A robot's front casters hang under rocking arms that sit higher than the casters need. Something must fill the space and pass the load on. The yearly quantity is 100.

- Above: the flat underside of an aluminium arm with four M8 threads, 80 x 60 mm apart.
- Below: a 2 mm aluminium dust cup, clamped between this part and the caster's 100 x 80 mm top plate. The cup's top is flat to a radius of 62 mm.
- Distance from arm to cup: 12 mm.
- The caster's bolts pass through from below on the same 80 x 60 mm pattern.
- Load: 0.52 kN upward, and 0.39 kN horizontally when the wheel meets a door sill.
- It works indoors, in dust, and is hidden from view.

Four loose sleeves would fill the 12 mm, but they would clamp the thin cup only at four small rings and be awkward to hold during assembly. One solid block spreads the clamping over the whole caster plate, so it takes the plate's outline, 100 x 80 mm.

6061 flat bar of 80 x 12 mm has two of the three dimensions already. It is sawn every 100 mm, drilled and tumbled, with no milling. Aluminium also matches the arm and the cup, and dry indoor use needs no coating.

The four holes are 9 mm, which gives M8 bolts 0.5 mm of play all round to find the arm's threads. The load is trivial for the section: 0.52 kN over 8,000 mm² is less than 0.1 MPa.

CAD program (build123d, mm):

```python
"""Caster block."""

import math
from build123d import *

ALU = 2
YOKE_Z = 144
CASTER_H = 130
CASTER_PLATE = (100, 80)
CASTER_BOLTS = (40, 30)
CUP_TOP = CASTER_H + ALU
CUT = Mode.SUBTRACT


def four(x, y):
    return [(x, y), (-x, y), (-x, -y), (x, -y)]


def disc(d, z0, z1, at=((0, 0),), plane=Plane.XY, mode=Mode.ADD):
    with Locations(*[plane.location * Pos(x, y, (z0 + z1) / 2) for x, y in at]):
        Cylinder(d / 2, abs(z1 - z0), mode=mode)


def bore(d, z0, z1, at=((0, 0),), plane=Plane.XY):
    disc(d, z0, z1, at, plane, CUT)


def path(points, closed=False):
    """Lines through the points; a point (x, y, r) is rounded."""
    corners, edges, spots = [Vector(p[0], p[1]) for p in points], [], []
    for k, (p, c) in enumerate(zip(points, corners)):
        if len(p) > 2 and p[2]:
            a, b = (corners[k - 1] - c).normalized(), (corners[(k + 1) % len(corners)] - c).normalized()
            half = math.radians(a.get_angle(b)) / 2
            start, end = c + a * (p[2] / math.tan(half)), c + b * (p[2] / math.tan(half))
            edges.append(Edge.make_three_point_arc(start, c + (a + b).normalized() * (p[2] / math.sin(half) - p[2]), end))
            spots.append((start, end))
        else:
            spots.append((c, c))
    pairs = zip(spots, spots[1:] + spots[:1] if closed else spots[1:])
    return edges + [Edge.make_line(a[1], b[0]) for a, b in pairs if (a[1] - b[0]).length > 1e-6]


def outline(points):
    return Face(Wire(path(points, True)))


def rect(w, h, r=0, x=0, y=0):
    return outline([(x + a, y + b, r) for a, b in four(w / 2, h / 2)])


def slab(face, z0, z1, plane=Plane.XY, mode=Mode.ADD):
    extrude(plane.offset(z0) * face, amount=z1 - z0, dir=plane.z_dir, mode=mode)


with BuildPart() as p:
    slab(rect(*CASTER_PLATE), 0, YOKE_Z - CUP_TOP)
    bore(9, 0, YOKE_Z - CUP_TOP, four(*CASTER_BOLTS))

result = p.part
```
